- Lies between an action camera and the metal floor of its cage on a drone, to grip the camera and keep it from rattling.
- Datum: the cage's middle, with x across and y back.
- Floor: a web from x = −10 to 10 between two open windows. It bends up at the front from y = −16, and a notch begins at y = 6.8.
- A lip at the floor's front edge stands 4 mm high and must still catch the camera by at least 1.5 mm.
- A strap pulls the camera down. It passes under the web and up through the windows, so the pad must not overhang them.
- Load: about 30 N in a hard landing.
- The camera is taken out often; the pad should stay behind.
- 300 a year.

Self-adhesive foam stays on the floor when the camera comes out, and its face grips the case. It is laser-cut from sheet, which needs no tool at this number.

Thickness is a matter of the lip: 2 mm of foam leaves 2 mm of the 4 mm lip in front of the camera, and more when the strap squeezes it.

The pad is 19 mm wide, so 0.5 mm of web shows on each side and the strap's edges never rub on foam. It is 21.6 mm long, from y = −14.8 to 6.8, which keeps it off the front bend and ends it at the notch. In a hard landing 30 N over some 410 mm² is 0.07 MPa. The corners are rounded by 2 mm, since square ones lift first.

CAD program (CadQuery, mm):

```python
"""Camera pad, drawn about its own middle, which lies at y = -4 in the cage; z = 0 is the top of the cage's floor."""

import cadquery as cq

CAGE_WINDOW = (19, 25)
CAGE_WINDOW_X = 19.5
LIP_R = 1.2
LIP_PLAY = 0.2
STOP_RELIEF = 1.2
CAMERA = (69, 26, 51)
CAMERA_FRONT = -17
CAMERA_PAD_T = 2
LIP_ROOTS = (CAMERA_FRONT - LIP_PLAY + LIP_R, CAMERA_FRONT + CAMERA[1] + LIP_PLAY - LIP_R)  # where the front lip and the rear stop leave the floor

result = (
    cq.Workplane("XY")
    .rect(2 * CAGE_WINDOW_X - CAGE_WINDOW[0] - 1, LIP_ROOTS[1] - LIP_ROOTS[0] - 2 * STOP_RELIEF)
    .extrude(CAMERA_PAD_T)
    .edges("|Z")
    .fillet(2)
)
```
